In a robotic mower the cutting deck hangs on two parallel links, and a pair of brackets, one on each side, carries the links' fixed pins. Datum: the mower's centre plane and the level tops of the plastic posts under the brackets.

- Two 3.5 mm screws into the posts, 26.1 mm from the centre plane and 12 mm apart.
- Two 5.94 mm pins across the mower, 21 and 45 mm above the posts, midway between the screws.
- Links 29.6 mm wide lie between the brackets. The pins leave 34.2 mm between head and clip for the whole stack.
- When the deck strikes a stump head on, each bracket takes 113 N at the lower pin and 88 N the other way at the upper, both fore and aft.
- Damp air.
- 40,000 a year.

The pins fix the thickness: 34.2 mm of grip less the 29.6 mm links leaves room for two 2 mm ears with a little play everywhere. An angle of galvanised sheet does the job. All four holes are pierced in one stroke while the strip is flat, then the ear is bent up, so it needs one tool and no welding.

The foot is 18 mm long and points outward, where a driver reaches the screws. The ear is 24 mm wide and 54 mm high, which leaves 9 mm of steel above the upper pin's centre. The pin holes are 6.1 mm.

At the lower hole the upper pin bends the ear edgewise: 88 N x 24 mm over 189 mm³ is 11 MPa, which is very little. The foot works harder, as the two pins together twist it between the ear and the screws: 88 N x 45 mm less 113 N x 21 mm is 1590 N mm, and over 24 x 2² / 3 = 32 mm³ that makes about 50 MPa of shear. Mild sheet yields in shear at 80 MPa or more, so it holds. A knock from the side bends the ear the weak way. The pins tie both ears together, but that case should be tested.

The model, in CadQuery:

```python
"""Link bracket. Its foot runs from the origin along x to the upright ear. The origin lies level with the posts' tops, 33 mm from the mower's centre plane, and x points toward that plane."""

import cadquery as cq

CLEAR = {2.9: 3.2, 3.5: 3.9, 4.2: 4.6, 3: 3.4, 4: 4.5}
PIN_D = 6
PIN_GRIP = 34.2
PIVOT_Y = -38
MID_HEIGHT = 40
LINK_PINS_Z = (80, 104)
BRACKET_T, BRACKET_W, BRACKET_Z, BRACKET_FOOT = 2, 24, 99, 18
BRACKET_X = BRACKET_FOOT + PIN_GRIP / 2 - 0.1 - BRACKET_T
BRACKET_SCREWS = [(side * (PIN_GRIP / 2 + 9), PIVOT_Y + y) for side in (1, -1) for y in (-6, 6)]
BRACKET_TOP = MID_HEIGHT + LINK_PINS_Z[1] + 9 - BRACKET_Z

bracket = (
    cq.Workplane("XZ")
    .moveTo(0, 0)
    .lineTo(BRACKET_FOOT - 2 * BRACKET_T, 0)
    .tangentArcPoint((BRACKET_FOOT, 2 * BRACKET_T), relative=False)
    .lineTo(BRACKET_FOOT, BRACKET_TOP)
    .lineTo(BRACKET_FOOT - BRACKET_T, BRACKET_TOP)
    .lineTo(BRACKET_FOOT - BRACKET_T, 2 * BRACKET_T)
    .tangentArcPoint((BRACKET_FOOT - 2 * BRACKET_T, BRACKET_T), relative=False)
    .lineTo(0, BRACKET_T)
    .close()
    .extrude(BRACKET_W / 2, both=True)
)

screw_holes = (
    cq.Workplane("XY")
    .pushPoints([(BRACKET_X - x, y - PIVOT_Y) for x, y in BRACKET_SCREWS[:2]])
    .circle(CLEAR[3.5] / 2)
    .extrude(BRACKET_T)
)
pin_holes = (
    cq.Workplane("YZ", origin=(BRACKET_FOOT, 0, 0))
    .pushPoints([(0, MID_HEIGHT + z - BRACKET_Z) for z in LINK_PINS_Z])
    .circle((PIN_D + 0.1) / 2)
    .extrude(-BRACKET_T)
)

result = bracket.cut(screw_holes).cut(pin_holes)
```
